The hydraulic tank in the base of a band saw needs a wall that keeps returning oil from going straight back to the pump.

The tank is a welded steel box with a 4 mm floor and walls, 630 mm wide, 582 deep and 121 high inside. Measure from its inner front left corner at the floor. Two strainers, 32 mm across, hang to 14 mm above the floor:
- return: 310 across, 296 back
- suction: 480 across, 274 back

The drain is in the rear wall, 330 across and 13 up, and both sides of the wall must empty through it. The tank holds 38 litres of mineral oil and the pump moves 5.9 L/min, so the wall carries next to no load. It goes in before the tank's top is welded on. We build 300 saws a year, with one wall in each.

The oil has to take a detour, but the tank must stay one space that drains. A single flat plate between the strainers does both. It is laser-cut from 4 mm S235, like the tank walls it is welded to, and painted with them.

It runs 450 mm back from the front wall and stops 132 mm short of the rear one. The straight way between the strainers is 171 mm. Round the plate's end it is 171 + 4 + 198 = 373 mm. The same gap lets the suction side empty toward the drain.

38 litres over 630 x 582 mm stand 104 mm deep. At 110 mm high the plate ends 6 mm above the oil, so none flows over it, and 11 mm stay free under the tank's top. The lower front corner is cut off by 15 mm, which leaves only a small opening at the floor.

The part in CadQuery (millimetres):

```python
"""Baffle. x runs across, y back and z up; the tank's inner front left corner at the floor is at (-330, 4, 59)."""

import cadquery as cq

FOOT_H = 55
WALL = 4
BAFFLE_X = 55
BAFFLE_L = 450
BAFFLE_H = 110
CORNER_R = 10

floor, end = FOOT_H + WALL, WALL + BAFFLE_L
top = floor + BAFFLE_H

# its corner is cut off so that the tank drains
result = (
    cq.Workplane("YZ", origin=(BAFFLE_X, 0, 0))
    .moveTo(WALL + 15, floor)
    .lineTo(end, floor)
    .lineTo(end, top)
    .lineTo(WALL, top)
    .lineTo(WALL, floor + 15)
    .close()
    .extrude(WALL)
    .edges("|X and >Y and >Z")
    .fillet(CORNER_R)
)
```
